In each barrel of a toy's dart launcher, a spring must drive a small plunger against the tail of a dart. A robot has five, so we need 300,000 a year.

All lengths are from a step in the ABS barrel, where the bore changes from 5.3 mm in front to 6.3 mm behind; the plunger comes to rest on it. A catch holds the dart by its neck 0.5 mm in front of the step. The dart's knob behind that neck is 3 mm long. The catch's hook comes within 1.7 mm of the barrel's axis, and the plunger must pass it.

Pushing the dart home must move the plunger back 14 mm, with 0.5 mm to spare before it meets a fixed peg 20.8 mm behind the step. The spring is 5.8 mm outside and 4.8 inside, and pushes with 2.7 to 8.5 N. The dart weighs 2 g and leaves at about 8 m/s.

Whatever the striker weighs takes energy from the dart, so it is a slim moulding in PA6 of about 0.17 g, a twelfth of the dart's mass. PA6 is tough enough for the blow on the step, and slides on ABS.

The head is 6 mm across and 1.3 mm thick. It has 0.15 mm of play each side in the bore and overlaps the step by 0.35 mm.

The nose length follows from the cocked position: 14 + 0.5 − 3 = 11.5 mm. It is 2.8 mm thick, which leaves 0.3 mm to the hook, and narrows slightly toward its end.

Behind the head a peg of 3.8 mm, tapering to 3.2, stands inside the spring with 0.5 mm of play each side. The bore lies closer round the spring and guides it. The peg ends 20.8 − 14 − 0.5 = 6.3 mm behind the step, so a dart pushed too hard meets the fixed stop and doesn't crush the spring.

The part in OpenSCAD (millimetres):

```openscad
// Striker. z = 0 lies on the barrel's step. The nose slips past the hook, and the peg ends the stroke.

$fn = 96;

dart_knob = 3;
striker_seat = -90;
striker_d = 6;
striker_t = 1.3;
striker_nose = 2.8;
striker_stroke = 14;
striker_spare = 0.5;
breech_z = -66.2;
breech_peg = 3;
striker_peg_d = 3.8;
hook_z = -90.5;

nose = striker_seat + striker_stroke - hook_z - dart_knob;
top = breech_z - breech_peg - striker_seat - striker_stroke - striker_spare;

module striker() {
    rotate_extrude()
        polygon([
            [0, -nose],
            [striker_nose / 2 - 0.12, -nose],
            [striker_nose / 2, 0],
            [striker_d / 2, 0],
            [striker_d / 2 - 0.02, striker_t],
            [striker_peg_d / 2, striker_t],
            [striker_peg_d / 2 - 0.3, top],
            [0, top]
        ]);
}

striker();
```
